Customers bolt their jaws to this moving finger of an air gripper; 40,000 are needed a year. Measure x from the gripper's centre with the fingers closed, and z from the underside of the finger's guide. The guide is a channel 10.6 mm wide, with its floor at z = 2 and its top at z = 9.5. In it the finger rolls 9 mm outward, plus 0.22 mm at each end, on two rows of five loose 3 mm balls at y = ±4.8, z = 4.7. A lever's 3.95 mm ball drives it from below at x = 9.5, rising from z = 3.5 to 4.3 in mid-travel. Jaws have a 10 H8 slot, seat at x = 8.15 or on the opposite face, and take M4 screws 5 and 14 mm below the tip. Plates on both ends keep the balls in, each on two M2 screws at y = ±2, z = 8.3. The worst load is 293 N along x at z = 29.5.

Loose balls travel half as far as the finger: 9.44/2 = 4.7 mm. Five of them fill 15 mm, so the foot is 19.8 mm long. Its raceways are gothic arches with 45 degree contact, ground in hardened 420 stainless.

The post is 8 mm deep and 9.98 mm wide, ground to enter the jaw's 10 H8 slot. At the lower M4 thread it sees 293 x 12/63.8 = 55 MPa. Strength is plentiful; what counts is that it bends only about 0.002 mm at 66 N. The M4 threads go right through, so a jaw can sit on either face.

A 4 mm socket, 4.5 mm deep, takes the lever's ball with 0.05 mm of play and leaves it room to rise. It stays 1.15 mm away from the raceways' reliefs.

Post and foot form a tee that would waste much of a bar, so I have it investment cast and machine only the raceways, holes and contact faces.

The model, in build123d:

```python
"""Finger."""

import math
from build123d import *

CORE = {2: 1.6, 3: 2.5, 4: 3.3, 5: 4.2}
DRILL_POINT = 140
MOUTH, SMALL_MOUTH = 0.3, 0.15  # lead-in chamfers of holes
PIVOT_X = 14
FINGER_STROKE, CLOSED_GAP = 9, 16.3
TIP_X = PIVOT_X - FINGER_STROKE / 2
RACE_Y, RACE_Z = 4.8, 4.7  # centre of each row of balls: near the height of the lever's ball, and clear below the sunk heads of the bolts that hold the guide down
BALL_D = 3
ARCH_R, CONTACT_ANGLE = 1.6, 45
RACE_RELIEF_D, RACE_RELIEF = 1.5, 0.15  # a groove along each arch's root holds grease and keeps the balls on the flanks
POST_W, FINGER_TOP, TIP_R, ROOT_R, FINGER_EDGE = 8, 31.5, 0.8, 1, 0.3
FINGER_T = 9.98  # 10 0/-0.05, ground, for the 10 H8 slot of a jaw
FOOT_IN, FOOT_OUT, FOOT_BOTTOM, FOOT_TOP, FOOT_R = 1.1, 20.9, 2.3, 11, 0.6
POST_IN = CLOSED_GAP / 2
POST_X, POST_OUT = POST_IN + POST_W / 2, POST_IN + POST_W
JAW_THREAD, JAW_HOLES = 4, [FINGER_TOP - 5, FINGER_TOP - 14]  # ISO metric M4 x 0.7 for the jaws
SOCKET_D, SOCKET_DEPTH = 4, 4.5
MARK_D, MARK_Z, MARK_DEPTH = 3.5, 12, 0.3  # ejector pad
STOPPER_SCREW = 2
STOPPER_SCREW_Y = 2
STOPPER_SCREW_Z = 8.3
STOPPER_THREAD = 3.2
STOPPER_DRILL = 4.2


def hole(*steps, mouth=MOUTH, point=True):
    """The room of a hole that runs down from z = 0: a chamfered mouth, steps of (diameter, depth), a drill's point."""
    radius = steps[0][0] / 2
    outline, top = [(0, 0)] + [(radius + mouth, 0)] * (mouth > 0), mouth
    for diameter, depth in steps:
        outline += [(diameter / 2, -top), (diameter / 2, -depth)]
        top = depth
    cone = steps[-1][0] / 2 / math.tan(math.radians(DRILL_POINT / 2)) if point else 0
    with BuildPart() as room:
        with BuildSketch(Plane.XZ):
            Polygon(*outline, (0, -top - cone), align=None)
        revolve(axis=Axis.Z)
    return room.part


def tapped(size, thread_depth, drill_depth, mouth=MOUTH):
    return hole((size, thread_depth), (CORE[size], drill_depth), mouth=mouth)


def facing(normal, *points):
    """Places on a face that looks along normal."""
    return Locations(*[Plane(origin=point, z_dir=normal).location for point in points])


def round_corners(sketch, corners, radius):
    fillet([sketch.vertices().sort_by_distance((x, y, 0))[0] for x, y in corners], radius)


def race_section(toward, stock=0):
    """Both gothic arches of the guide (toward = 1, roots outward) or of a finger (-1, roots inward). With stock, the relief is left out."""
    angle, shift = math.radians(CONTACT_ANGLE), ARCH_R - BALL_D / 2  # each flank's centre lies beyond the ball's, opposite its contact
    back, across, radius = shift * math.cos(angle), shift * math.sin(angle), ARCH_R - stock
    centre = RACE_Y - toward * back
    with BuildSketch(Plane.YZ) as races:
        for flank, mode in ((1, Mode.ADD), (-1, Mode.INTERSECT)):
            with Locations((centre, RACE_Z - flank * across)):
                Circle(radius, mode=mode)
        with Locations((centre - toward * radius / 2, RACE_Z)):
            Rectangle(radius, 2 * (radius - across))
        if not stock:
            with Locations((RACE_Y + toward * (BALL_D / 2 + RACE_RELIEF - RACE_RELIEF_D / 2), RACE_Z)):
                Circle(RACE_RELIEF_D / 2)
        mirror(about=Plane.YZ)
    return races.sketch


def finger_blank(stock=0):
    """The finger without its holes. Stock is left in the raceways."""
    races = race_section(-1, stock)
    with BuildPart() as blank:
        with BuildSketch(Plane.XZ) as tee:
            with Locations((FOOT_IN, FOOT_BOTTOM)):
                Rectangle(FOOT_OUT - FOOT_IN, FOOT_TOP - FOOT_BOTTOM, align=Align.MIN)
            with Locations((POST_IN, FOOT_TOP)):
                Rectangle(POST_W, FINGER_TOP - FOOT_TOP, align=Align.MIN)
            round_corners(tee, [(POST_IN, FINGER_TOP), (POST_OUT, FINGER_TOP)], TIP_R)
            round_corners(tee, [(POST_IN, FOOT_TOP), (POST_OUT, FOOT_TOP)], ROOT_R)
            round_corners(tee, [(FOOT_IN, FOOT_TOP), (FOOT_OUT, FOOT_TOP)], FOOT_R)
        extrude(amount=FINGER_T / 2, both=True)
        chamfer(blank.faces().filter_by(Axis.Y).edges(), FINGER_EDGE)
        extrude(races, FOOT_OUT, mode=Mode.SUBTRACT)
        with facing((0, -1, 0), (POST_X, -FINGER_T / 2, MARK_Z)):
            Cylinder(MARK_D / 2, 2 * MARK_DEPTH, mode=Mode.SUBTRACT)
    return blank.part


blank = finger_blank()
jaw_thread = hole((JAW_THREAD, POST_W / 2), point=False)
stopper_thread = tapped(STOPPER_SCREW, STOPPER_THREAD, STOPPER_DRILL, mouth=SMALL_MOUTH)
socket = hole((SOCKET_D, SOCKET_DEPTH))
with BuildPart() as finger:
    add(blank)
    for side, post, foot in ((-1, POST_IN, FOOT_IN), (1, POST_OUT, FOOT_OUT)):
        with facing((side, 0, 0), *[(post, 0, z) for z in JAW_HOLES]):
            add(jaw_thread, mode=Mode.SUBTRACT)
        with facing((side, 0, 0), *[(foot, y, STOPPER_SCREW_Z) for y in (-STOPPER_SCREW_Y, STOPPER_SCREW_Y)]):
            add(stopper_thread, mode=Mode.SUBTRACT)
    with facing((0, 0, -1), (TIP_X, 0, FOOT_BOTTOM)):
        add(socket, mode=Mode.SUBTRACT)

result = finger.part
```
